Inside a robot's forearm, a fixed aluminium tube guides a cable. The aluminium forearm rolls round it, and this part steadies the tube's front end.

Requirements:
- Datum: the mouth of a 59 mm bore in the forearm, 20 mm deep. The hole beyond its floor is 56.5 mm.
- After assembly, a shoulder with a 57 mm hole closes the mouth, 0.5 mm away.
- The tube is 55 mm outside and enters last, through the mouth, pushed in blind over half a metre.
- Motion: ±150°, up to 410°/s, turning with the forearm. The load is only cable drag, some tens of newtons.
- No lubrication; 0 to 40 °C.
- It must not work loose in the cold.
- Quantity: 500 a year.

Dry, slow and lightly loaded: the surface runs at 7.2 rad/s × 28 mm = 0.2 m/s. Acetal does that without grease and doesn't score the aluminium tube. At 500 a year it is turned from thick-walled tube and parted off; a mould wouldn't pay.

The outside is 59.1 mm, a 0.1 mm press in the bore. Acetal shrinks more than aluminium, by about 87 millionths per degree. Over 20 degrees that is 59 × 0.0017 = 0.10 mm, so at 0 °C the press has gone. The bush is therefore 20 mm long and fills the bore. The floor and the shoulder, whose holes are both smaller than the bush, then keep it in.

The 55.5 mm bore leaves running play after pressing. It flares by 1 mm on the radius over 3 mm at the mouth, to catch the tube. A 0.5 mm chamfer at the other end starts the press.

The part in build123d (millimetres):

```python
"""Guide bush. Its axis is z; the mouth of the forearm's bore is at z = 491, and the bore's floor at z = 511."""

import math
from collections import namedtuple
from build123d import *

Seat = namedtuple("Seat", "axis mouth floor d at lead", defaults=[(0, 0), 0])  # a machined bore; lead: its lead-in chamfer
CENTRE = [(0, 0)]


def polar(r, angle, at=(0, 0)):
    return at[0] + r * math.cos(math.radians(angle)), at[1] + r * math.sin(math.radians(angle))


def rounded(*corners):
    """The outline of a polygon whose corners (u, v, radius) are rounded."""
    circles = []
    for k, (u, v, r) in enumerate(corners):
        back, on = ((Vector(*corners[j % len(corners)][:2]) - Vector(u, v)).normalized() for j in (k - 1, k + 1))
        sine = on.cross(back).Z
        centre = Vector(u, v) + (back + on) * (r / abs(sine))
        circles.append((centre.X, centre.Y, math.copysign(r, sine)))
    return circles


TUBE_END = 495
GUIDE_D = 55


def spot(axis, at, level):
    return Vector({"x": (level, at[0], at[1]), "y": (at[0], level, at[1]), "z": (at[0], at[1], level)}[axis])


def plane(axis, level):
    return {"x": Plane.YZ.offset(level), "y": Plane.XZ.offset(-level), "z": Plane.XY.offset(level)}[axis]


def tangents(outline, inset=0):
    """For each circle of an outline: the start, middle and end of its arc, and the end of the straight that follows."""
    circles = [(u, v, r - inset) for u, v, r in outline]
    pairs = list(zip(circles, circles[1:] + circles[:1]))
    normals = [math.degrees(math.atan2(b[1] - a[1], b[0] - a[0]) - math.acos((a[2] - b[2]) / math.dist(a[:2], b[:2]))) for a, b in pairs]
    runs = []
    for k, (a, b) in enumerate(pairs):
        sweep = (normals[k] - normals[k - 1]) % 360 - (360 if a[2] < 0 else 0)
        runs.append([polar(a[2], normals[k - 1] + sweep * share, a) for share in (0, 0.5, 1)] + [polar(b[2], normals[k], b)])
    return runs


def sketch(axis, level, outline, inset=0):
    with BuildSketch(plane(axis, level)) as drawn:
        if len(outline) == 1:
            with Locations(outline[0][:2]):
                Circle(outline[0][2] - inset)
        else:
            with BuildLine():
                for start, middle, end, following in tangents(outline, inset):
                    if math.dist(start, end) > 1e-6:
                        ThreePointArc(start, middle, end)
                    if math.dist(end, following) > 1e-6:
                        Line(end, following)
            make_face()
    return drawn.sketch.face()


def revolved(axis, profile, spots):
    """Revolves a profile of (radius, level) corners about each spot; a third number rounds that corner."""
    corners = [(*corner, 0)[:3] for corner in profile]
    if sum(a[0] * b[1] - a[1] * b[0] for a, b in zip(corners, corners[1:] + corners[:1])) < 0:
        corners.reverse()
    with BuildPart() as turned:
        revolve(sketch("y", 0, rounded(*corners)), Axis.Z)
    upright = {"x": Rot(0, 90, 0), "y": Rot(-90, 0, 0), "z": Rot(0, 0, 0)}[axis]
    return [Pos(spot(axis, at, 0)) * upright * turned.part.solid() for at in spots]


def turn(axis, profile, spots=CENTRE, mode=Mode.ADD):
    add(revolved(axis, profile, spots), mode=mode)


FORK_SPIGOT = TUBE_END - 4
BUSH_SEAT = Seat("x", FORK_SPIGOT, TUBE_END + 16, 59, lead=0.5)
GUIDE_BUSH_R, GUIDE_BUSH_BORE = (BUSH_SEAT.d + 0.1) / 2, GUIDE_D + 0.5
GUIDE_BUSH = [(GUIDE_BUSH_R, BUSH_SEAT.mouth), (GUIDE_BUSH_R, BUSH_SEAT.floor - 0.5), (GUIDE_BUSH_R - 0.5, BUSH_SEAT.floor),
              (GUIDE_BUSH_BORE / 2, BUSH_SEAT.floor), (GUIDE_BUSH_BORE / 2, BUSH_SEAT.mouth + 3), (GUIDE_BUSH_BORE / 2 + 1, BUSH_SEAT.mouth)]
profile = GUIDE_BUSH

with BuildPart() as piece:
    turn("z", profile)

result = piece.part
```
